- Shuts the drain of an oil-filled tank. Backed off a few turns, it must let the oil out without being removed.
- Datum: the tank wall's outer face, measured outward along the drain's axis.
- The steel drain body has a 12 mm bore ending at 14 in a 45° seat edge, 0.5 wide. A chamber of Ø18.5 follows up to 26, then an M20 x 1.5 thread up to the body's end at 52.
- A screwed cap covers everything. Inside it there is Ø28 of room, out to 70.
- Tightened with a spanner to 25 Nm.
- Mineral oil, -40 to 115 °C, at up to 0.5 bar.
- Yearly need: 500.

Sealing at the inner seat keeps the thread out of the oil while the drain is shut, so the plug ends in a 45° cone that meets the 12 mm bore's edge. Brass beds on the steel seat and turns easily from hexagon bar.

Behind the cone a plain Ø15 nose leaves a ring-shaped passage inside the thread. A 6 mm cross hole at 24 leads from there into an 8 mm bore that opens through the head. Three turns lift the cone 4.5 mm. Oil then runs out along the axis, with about 15 mm of thread still engaged.

The weakest section is the nose at the cross hole. 25 Nm gives about 6.2 kN of thrust, and over 84 mm² that is about 74 MPa.

The head is 22 across flats and 10 high. It ends at 65, clear of the cap.

The part in build123d (millimetres):

```python
"""Drain plug. Hollow plug: backed off its seat, it lets oil through the cross hole and out of its head."""

import math
from build123d import *

COARSE = {4: 0.7, 5: 0.8, 8: 1.25, 10: 1.5, 12: 1.75}
RELIEF_W, RELIEF_DEPTH = 3, 1.15  # DIN 76 relief of the fine threads
LEAD_IN = 1
DRILL_POINT = 0.3  # length of a drill's point, in diameters
DRAIN_SHOULDER = 30
DRAIN_BORE = 12
DRAIN_SEAT = 14
PLUG_THREAD, PLUG_NOSE, PLUG_BORE, PLUG_FLATS, PLUG_HEAD = 20, 15, 8, 22, 10
PLUG_TIP, PLUG_PORT_AT, PLUG_PORT, PLUG_SHOULDER, PLUG_DRILLED = 12, 24, 6, 55, 45


def outline(corners, plane=Plane.XY):
    """A closed outline through corners (u, v), or (u, v, radius) where a corner is rounded."""
    with BuildSketch(plane) as sketch:
        with BuildLine():
            Polyline(*[c[:2] for c in corners], close=True)
        make_face()
        for corner in corners:
            if len(corner) == 3:
                fillet(sketch.vertices().sort_by_distance((*corner[:2], 0))[0], corner[2])
    return sketch.sketch


def half_section(*corners):
    """The section (radius, z) of a round piece."""
    return outline(corners, Plane.XZ)


def threaded_end(d, shoulder, tip, relief=RELIEF_W, depth=RELIEF_DEPTH, lead=LEAD_IN):
    """Corners of an outside thread, from the relief at its shoulder to its chamfered tip."""
    way, r = math.copysign(1, tip - shoulder), d / 2
    return [(r - depth, shoulder), (r - depth, shoulder + way * relief), (r, shoulder + way * (relief + depth)), (r, tip - way * lead), (r - lead, tip)]


def blind_hole(d, depth, tapped=0):
    """A drilled hole from z = 0 downward, with its point; d is the thread if it is tapped."""
    core = d - COARSE[d] if tapped else d
    mouth = [(d / 2, 0), (d / 2, -tapped), (core / 2, -tapped)] if tapped else [(d / 2, 0)]
    with BuildPart() as hole:
        revolve(half_section((0, 0), *mouth, (core / 2, -depth), (0, -depth - DRILL_POINT * core)), Axis.Z)
    return hole.part


def hexagon(flats, height):
    """A hexagon with its corners chamfered at both ends."""
    corner = flats / math.sqrt(3)
    drop = (corner - flats / 2) * 0.8
    with BuildPart() as part:
        with BuildSketch():
            RegularPolygon(corner, 6)
        extrude(amount=height)
        revolve(half_section((0, 0), (flats / 2 - 0.1, 0), (corner + 0.1, drop), (corner + 0.1, height - drop), (flats / 2 - 0.1, height), (0, height)), Axis.Z, mode=Mode.INTERSECT)
    return part.part


nose, tip = PLUG_NOSE / 2, DRAIN_BORE / 2 - (DRAIN_SEAT - PLUG_TIP)
with BuildPart() as plug:
    revolve(half_section((0, PLUG_SHOULDER), *threaded_end(PLUG_THREAD, PLUG_SHOULDER, DRAIN_SHOULDER, lead=PLUG_THREAD / 2 - nose),
                         (nose, PLUG_TIP + nose - tip), (tip, PLUG_TIP), (0, PLUG_TIP)), Axis.Z)
    with Locations((0, 0, PLUG_SHOULDER)):
        add(hexagon(PLUG_FLATS, PLUG_HEAD))
    with Locations((0, 0, PLUG_SHOULDER + PLUG_HEAD)):
        add(blind_hole(PLUG_BORE, PLUG_DRILLED), mode=Mode.SUBTRACT)
    with Locations(Pos(Z=PLUG_PORT_AT) * Rot(X=90)):
        Hole(PLUG_PORT / 2)

result = plug.part
```
